A drone's removable hopper for 20 kg of fertiliser, 0.8 kg/L. Datum: outlet axis, level with the tops of two rails.

- Rails: inner faces 130 mm either side.
- Supports 10 mm up, on and beside the rails.
- Room: forward 135 mm above the rails, 83 below; 81 aft; 220 each side above the rails, 120 below.
- Hold-down: sprung barbs 30 mm forward, 28 wide, tips 113.5 out, flat undersides 83 below.
- Outlet: round neck, 116 mm outside, from 425 to 451 below; two M4 screws cross it at 437, at 45 and 225 degrees, aft right and front left.
- Mouth: at least 130 x 250 mm, at most 350 up. Lid hinges in front: M3 screws 26 apart, centred 45 either side, 24 below the rim. Catches behind: 2.9 mm screws 9 apart, 96 either side, 24.5 below.
- Up to 400 N in flight; corrosive dust, sun. 2,000 a year.

25 litres do not fit well above the rails alone, so the body is a wide head on a waist that drops between them. The waist, 162 x 240 mm outside, holds 13.7 litres. The head, 212 x 356 mm, holds 10.1 up to its slope, and about 4 more lie above. The mouth then stands only 235 mm up.

HDPE stands fertiliser, but plain HDPE grows brittle in the sun, so the hopper is made of a UV-stabilised grade. Blow moulding gives this closed shape in one piece, with no seam to glue. The wall is 3 mm; a waste dome above the mouth and a tail below the outlet are cut off, and the screw holes are drilled.

The shoulder under the head rests on the supports and carries the load. A groove 8 mm deep runs round the waist, with a ledge for the barbs. They only hold the hopper down.

Below the waist the flanks slope at about 43 degrees to the round neck. The opening is 142 x 278 mm.

CAD program (FreeCAD, mm):

```python
"""Hopper, blow-moulded in UV-stabilised HDPE. X runs aft, Y to the right and Z up; the brief's datum lies at (-22, 0, 681)."""

import math
import FreeCAD as App
import Part
from FreeCAD import Vector

SLIDE_DRAFT = 0.6
CLEAR = {3: 3.4, 4: 4.5, 5: 5.5, 6: 6.6}  # ISO 273 clearance holes
LEDGE_Z = 598
LEDGE_DEEP = 6.5
GROOVE = [(0, -4.5), (1.3, -1.3), (4.5, -0.1), (LEDGE_DEEP, 0), (8, 1.5), (8, 9), (0, 25)]  # round the hopper's waist, for the hold-down barbs: depth, and height from the ledge
HOPPER_WALL, SHOULDER_Z, HOPPER_TOP = 3, 691, 916
HOPPER_BEVEL = 0.7  # of the corner radius, on the head
HOPPER = [(314, -104, 58, 120, 14), (SHOULDER_Z - 3, -104, 58, 120, 14), (SHOULDER_Z, -107, 58, 123, 15)]
HOPPER_HEAD = [(SHOULDER_Z, -149, 58, 172, 22), (SHOULDER_Z + 6, -154, 58, 178, 26), (836, -154, 58, 178, 26), (856, -146, 50, 169, 24),
               (878, -122, 26, 142, 17), (HOPPER_TOP, -122, 26, 142, 17)]
NECK_D, NECK_TOP, NECK_END = 116, 256, 230
LID_X = -48
LID_WALL = 2.5
GASKET_T = 6
GASKET_SQUEEZE = 2
LID_TOP = HOPPER_TOP + GASKET_T - GASKET_SQUEEZE + LID_WALL
HINGE_Y = 45
CATCH_Y = 96
KEEPER_Z = -31
KEEPER_SCREW = 4.5
SPREADER_X = -22
COLLAR_PINCH = 244
DOG_ANGLES, DOG_FACE = (45, 225), NECK_D / 2 + 6  # the two M4 screws across the outlet, and how far from its axis their holes are cut


def polar(r, degrees):
    return (r * math.cos(math.radians(degrees)), r * math.sin(math.radians(degrees)))


def inset(points, by):
    """The outline with every side moved inward."""
    sides = list(zip(points, points[1:] + points[:1]))
    sense = math.copysign(1, sum(a[0] * b[1] - a[1] * b[0] for a, b in sides))
    normals = [Vector(a[1] - b[1], b[0] - a[0], 0).normalize() * sense for a, b in sides]
    moves = [(m + n) * (by / (1 + m.dot(n))) for m, n in zip(normals[-1:] + normals, normals)]
    return [(x + move.x, y + move.y) for (x, y), move in zip(points, moves)]


def outline(x0, x1, y0, y1, z, front_cut, rear_cut, bevel=False):
    """A rectangle with rounded or bevelled corners, drawn from its rear side."""
    corners = []
    for x, y, cut, before, after in [(x1, y0, rear_cut, Vector(-1, 0, 0), Vector(0, 1, 0)),
                                     (x1, y1, rear_cut, Vector(0, -1, 0), Vector(-1, 0, 0)),
                                     (x0, y1, front_cut, Vector(1, 0, 0), Vector(0, -1, 0)),
                                     (x0, y0, front_cut, Vector(0, 1, 0), Vector(1, 0, 0))]:
        corner = Vector(x, y, z)
        middle = corner + (before + after) * (cut * (1 - math.sqrt(0.5)))
        corners.append((corner + before * cut, middle, corner + after * cut))
    edges = []
    for last, (start, middle, end) in zip(corners, corners[1:] + corners[:1]):
        edges.append(Part.LineSegment(last[2], start).toShape())
        edges.append((Part.LineSegment(start, end) if bevel else Part.Arc(start, middle, end)).toShape())
    return Part.Wire(edges)


def eight_arcs(d, z, x=0, spread=25):
    """A circle in as many edges as a rounded rectangle has."""
    ends = [90 * k + s * spread for k in range(4) for s in (-1, 1)] + [360 - spread]
    at = lambda angle: Vector(*polar(d / 2, angle), z) + Vector(x, 0, 0)
    return Part.Wire([Part.Arc(at(a), at((a + b) / 2), at(b)).toShape() for a, b in zip(ends, ends[1:])])


def hopper_skin(wall, past=0):
    """Outlet neck, funnel, grooved waist, shoulder, head with bevelled corners and filling neck; inside, each level moves by shares of the wall."""
    def level(row, lift=0, side=1, fore=1, rear=1, more=0, bevel=False):
        z, front, back, half, r = row
        cuts = [HOPPER_BEVEL * r - 0.59 * share * wall if bevel else r - share * wall for share in (fore, rear)]
        return outline(front + fore * wall, back - rear * wall, side * wall - half, half - side * wall,
                       z + lift * wall + more, *cuts, bevel)

    def neck(z, side=1):
        return eight_arcs(NECK_D - 2 * side * wall + 2 * (z - NECK_END) * math.tan(math.radians(SLIDE_DRAFT)), z, SPREADER_X)

    def groove_level(deep, up):
        _, front, back, half, r = HOPPER[1]
        return level((LEDGE_Z + up, front + deep, back - deep, half - deep, r - deep), side=0, fore=0, rear=0)

    funnel, waist, flare = HOPPER
    shoulder, flank, eave, slope, throat, rim = HOPPER_HEAD
    groove = [groove_level(*at) for at in inset([(0, -50), *GROOVE, (0, 50), (50, 0)], wall)[1:-2]]
    low = [neck(NECK_END - past), neck(NECK_TOP + 0.4 * wall), level(funnel, 0.35), *groove, level(waist, 0.38), level(flare, 1, 0.45, 0.45)]
    high = [level(shoulder, 1, 0.4, 0.4, bevel=True), level(flank, 0.4, bevel=True), level(eave, -0.2, bevel=True),
            level(slope, -0.6, 0.85, 0.85, 0.85, bevel=True), level(throat, -0.55), level(rim, more=past)]
    return Part.makeLoft(low, True, True).fuse(Part.makeLoft(high, True, True)).removeSplitter()


BRACKET_Z = 892
BRACKET_SCREW = 13
NECK_HOLES = ([(-1, s * HINGE_Y + k * BRACKET_SCREW, BRACKET_Z) for s in (-1, 1) for k in (-1, 1)]
              + [(1, s * CATCH_Y + k * KEEPER_SCREW, LID_TOP + KEEPER_Z) for s in (-1, 1) for k in (-1, 1)])
DOGS = [Vector(*polar(1, angle), 0) for angle in DOG_ANGLES]


def make_hopper():
    hopper = hopper_skin(0).cut(hopper_skin(HOPPER_WALL, 1))
    holes = [Part.makeCylinder(CLEAR[3] / 2, 90, Vector(LID_X, y, z), Vector(s, 0, 0)) for s, y, z in NECK_HOLES]
    holes += [Part.makeCylinder(CLEAR[4] / 2, DOG_FACE, Vector(SPREADER_X, 0, COLLAR_PINCH), dog) for dog in DOGS]
    return hopper.cut(holes)


result = make_hopper()
Part.show(result)
```
